Output gear for a side brush on a cleaning robot: it takes the last 3:1 step down and carries the brush through the floor of its gear case. Take z from the underside of the case, upward.

The driving pinion has 12 teeth of module 0.6, profile shift +0.3, and is 5 mm wide from z 2.4. Its axis is 14.4 mm away. The next gear overhangs yours from z 7.4. The case, of glass-filled nylon, has a plain bore from z 2.2 down to z -4, tapering from 7.8 to about 7.7 mm.

The brush's hub has a square socket, corners R0.5, between z -4.3 and -7.7, tapering from 5.26 to 5.19 mm. Its 2.9 mm thread-forming screw comes up from below. Torque is 0.03 N m in normal use and 0.12 when the brush jams, at about 160 rpm, with dust and hair around. 120,000 a year.

Gear, bearing journal and brush drive can be one moulding if the material both meshes and slides. Acetal does. The glass in the nylon bore can scour it, but only slowly: in normal use the journal slides at 0.06 m/s, and the teeth press it with about 3 N.

Three to one from 12 teeth means 36. The pinion's shift of +0.3 is matched by -0.3 here, so the centres stay at 14.4 mm. A jam puts 0.12 N m / 10.8 mm = 11 N on a tooth. With a face 4.4 mm wide and a form factor of 0.33, that is 11 / (0.6 × 4.4 × 0.33) = 13 MPa, low for acetal.

The gear ends at z 6.8, 0.6 below its neighbour. Its web is cored to 2.2 mm so that the teeth shrink evenly. The journal starts at 7.6 mm and tapers with the bore, about 0.2 mm smaller throughout. Below it a 5.2 mm square, which tapers with its socket to 5.13 mm, turns the brush, so the screw only holds it on. The screw's 2.3 mm hole runs right through.

CAD program (CadQuery, mm):

```python
"""Brush gear."""

import math
import cadquery as cq

DRAFT = 0.6
PILOT = 2.3
MODULE, SHIFT, BACKLASH = 0.6, 0.3, 0.06
BRUSH_GEAR_Z = 36
GEAR_LOW = 2.4
OUTPUT_W = 4.4
BRUSH_CASE_Z, BRUSH_SQUARE, BRUSH_SEAT = 14.5, 5.2, 6.8


def polar(r, angle):
    return r * math.cos(math.radians(angle)), r * math.sin(math.radians(angle))


def downward(z):
    """A workplane at height z that faces down."""
    return cq.Workplane(cq.Plane(origin=(0, 0, z), xDir=(1, 0, 0), normal=(0, 0, -1)))


def teeth(plane, count, shift):
    """An involute spur gear's outline with a gap on -x."""
    pitch = MODULE * count / 2
    base, tip, root = pitch * math.cos(math.radians(20)), pitch + MODULE * (1 + shift), pitch - MODULE * (1.25 - shift)
    thick = MODULE * (math.pi / 2 + 2 * shift * math.tan(math.radians(20))) - BACKLASH

    def involute(r):
        a = math.acos(min(base / r, 1))
        return math.tan(a) - a

    def half(r):
        return math.degrees(thick / 2 / pitch + involute(pitch) - involute(r))

    low = max(base, root)
    middle = (low + tip) / 2
    outline = plane
    for k in range(count):
        mid = 360 * (k + 0.5) / count
        start = polar(root, mid - half(low))
        outline = outline.lineTo(*start) if k else outline.moveTo(*start)
        if low > root:
            outline = outline.lineTo(*polar(low, mid - half(low)))
        outline = (
            outline.threePointArc(polar(middle, mid - half(middle)), polar(tip, mid - half(tip)))
            .lineTo(*polar(tip, mid + half(tip)))
            .threePointArc(polar(middle, mid + half(middle)), polar(low, mid + half(low)))
        )
        if low > root:
            outline = outline.lineTo(*polar(root, mid + half(low)))
    return outline.close()


def output_gear(count, hub):
    """The last wheel of a train, with a cored web."""
    top, rim = GEAR_LOW + OUTPUT_W, MODULE * count / 2 - 2.8
    wheel = teeth(cq.Workplane("XY", origin=(0, 0, GEAR_LOW)), count, -SHIFT).extrude(OUTPUT_W)
    core = (
        cq.Workplane("XZ")
        .polyline([(hub + 0.1, GEAR_LOW + 2.2), (rim - 0.1, GEAR_LOW + 2.2), (rim, top), (hub, top)])
        .close()
        .revolve(360, (0, 0, 0), (0, 1, 0))
    )
    return wheel.cut(core)


shaft = downward(GEAR_LOW).circle(7.6 / 2).extrude(GEAR_LOW + 4.2, taper=DRAFT)

square = cq.Sketch().rect(BRUSH_SQUARE, BRUSH_SQUARE).vertices().fillet(0.5)
drive = downward(-4.2).placeSketch(square).extrude(BRUSH_CASE_Z - BRUSH_SEAT - 4.2, taper=DRAFT)

result = (
    output_gear(BRUSH_GEAR_Z, 3.8)
    .union(shaft)
    .union(drive)
    .faces("<Z")
    .workplane(origin=(0, 0, 0))
    .hole(PILOT)
)
```
